- Ties a brace to a tripod's leg tube, so that the brace can hold the leg against spreading.
- Leg tube: 30 mm, anodised aluminium, smooth. The collar must be set at any height on it in assembly and then stay there.
- Brace: a channel 14 mm wide inside, which straddles the collar on a 3 mm rivet. Rivet axis 23.5 mm from the tube's axis and square to it.
- The brace swings from lying almost along the tube, pointing up it, to 63° away from it.
- Pull 64 N at the open end of that swing: about 29 N of it up the tube, 57 N across it.
- Outdoors, -10 to 40 °C. 60,000 a year.

To be set anywhere on a smooth tube the collar has to clamp, so it is a split band with two lugs, moulded in PA6-GF30. The band is 20 mm long and 35.5 mm across, a wall of about 2.7 mm. The seat opens slightly from its middle to both ends, where two cores meet.

The lugs are 13.6 mm over both, which leaves 0.2 mm a side in the channel. The slit is 4.6 mm at its narrowest, so there is travel left to clamp. A 3.4 mm hole through both takes an M3 screw and nut.

The rivet's ears rise above the band, with the hole 5.5 mm over its top edge. The folded brace can then lie up along the tube without meeting the band. Each ear is about 4.2 mm thick at the hole: 64 N / (2 × 4.2 × 3.1 mm²) is about 2.5 MPa. The cross holes are drilled, which saves slides in the mould.

CAD program (FreeCAD, mm):

```python
"""Brace collar."""

from math import atan2, cos, hypot, pi, radians, sin, sqrt, tan
import FreeCAD as App
import Part
from FreeCAD import Vector

UPPER_D = 30
BAND_L = 20
BAND_D = 35.5
BAND_LUG_W = 13.6
BAND_SLIT = 4.6
BAND_RIM = 0.7
BAND_PIN, BAND_SCREW = (-23.5, 5.5), (-21.5, -11.5)
LUG_FILLET = 2


def polygon_face(points):
    return Part.Face(Part.makePolygon(points + points[:1]))


def revolved(points, angle=360):
    """Revolves an outline of (radius, height) points about the Z axis."""
    outline = polygon_face([Vector(r, 0, z) for r, z in points])
    return outline.revolve(Vector(0, 0, 0), Vector(0, 0, 1), angle)


def lean(length, angle):
    return length * tan(radians(angle))


def band_outline(height, inset):
    """The round band with its lug, drawn in by the inset."""
    r, w = BAND_D / 2 - inset, BAND_LUG_W / 2 - inset
    end = BAND_PIN[0] - 4 + inset
    # centre of the fillet between lug and band
    cy = BAND_LUG_W / 2 + LUG_FILLET
    cx = -sqrt((BAND_D / 2 + LUG_FILLET) ** 2 - cy**2)
    scale = r / hypot(cx, cy)
    tx, ty = cx * scale, cy * scale
    # middle of the fillet
    fillet_r = LUG_FILLET + inset
    middle = (atan2(-cy, -cx) - pi / 2) / 2
    mx, my = cx + fillet_r * cos(middle), cy + fillet_r * sin(middle)

    def at(x, y):
        return Vector(x, y, height)

    return Part.Wire([
        Part.LineSegment(at(end, w), at(cx, w)).toShape(),
        Part.Arc(at(cx, w), at(mx, my), at(tx, ty)).toShape(),
        Part.Arc(at(tx, ty), at(r, 0), at(tx, -ty)).toShape(),
        Part.Arc(at(tx, -ty), at(mx, -my), at(cx, -w)).toShape(),
        Part.LineSegment(at(cx, -w), at(end, -w)).toShape(),
        Part.LineSegment(at(end, -w), at(end, w)).toShape(),
    ])


def band_moulding():
    """The brace collar: a split band with two lugs, whose ears carry the brace."""
    x, z = BAND_PIN
    band = Part.makeLoft([band_outline(0, 0), band_outline(-BAND_L, lean(BAND_L, 0.5))], True, True)

    profile = [(x - 4, 0), (x + 6, 0), (x + 3.5, z + 3.7), (x - 3.8, z + 3.7)]
    ears = polygon_face([Vector(px, -BAND_LUG_W / 2, pz) for px, pz in profile]).extrude(Vector(0, BAND_LUG_W, 0))
    top_edges = [e for e in ears.Edges if e.BoundBox.ZMin > z + 3 and e.BoundBox.YLength > 1]
    ears = ears.makeFillet(3.2, top_edges)
    band = band.fuse(ears)

    for side in (-1, 1):
        profile = [(side * BAND_LUG_W / 2, 0), (side * 8, 0), (side * 8, 12), (side * (BAND_LUG_W / 2 - 0.15), 12)]
        flank = polygon_face([Vector(0, py, pz) for py, pz in profile]).extrude(Vector(-30, 0, 0))
        band = band.cut(flank)

    profile = [(-BAND_SLIT / 2 - 0.3, 12), (-BAND_SLIT / 2, -BAND_L), (BAND_SLIT / 2, -BAND_L), (BAND_SLIT / 2 + 0.3, 12)]
    slit = polygon_face([Vector(0, py, pz) for py, pz in profile]).extrude(Vector(-30, 0, 0))
    band = band.cut(slit)

    mouth = UPPER_D / 2 + lean(BAND_L / 2, 0.6)
    band = band.cut(revolved([(0, 0), (mouth, 0), (UPPER_D / 2, -BAND_L / 2), (mouth, -BAND_L), (0, -BAND_L)]))

    for end, inward in (0, -1), (-BAND_L, 1):  # broken rims
        r = BAND_D / 2 - lean(-end, 0.5)
        rim = revolved([(r - BAND_RIM, end), (r + 1, end), (r + 1, end + inward * (BAND_RIM + 1))], 270)
        band = band.cut(rim.rotated(Vector(0, 0, 0), Vector(0, 0, 1), -135))
    return band


band = band_moulding()
for (x, z), d in (BAND_PIN, 3.1), (BAND_SCREW, 3.4):
    band = band.cut(Part.makeCylinder(d / 2, BAND_LUG_W + 2, Vector(x, -BAND_LUG_W / 2 - 1, z), Vector(0, 1, 0)))

result = band.removeSplitter()
Part.show(result)
```
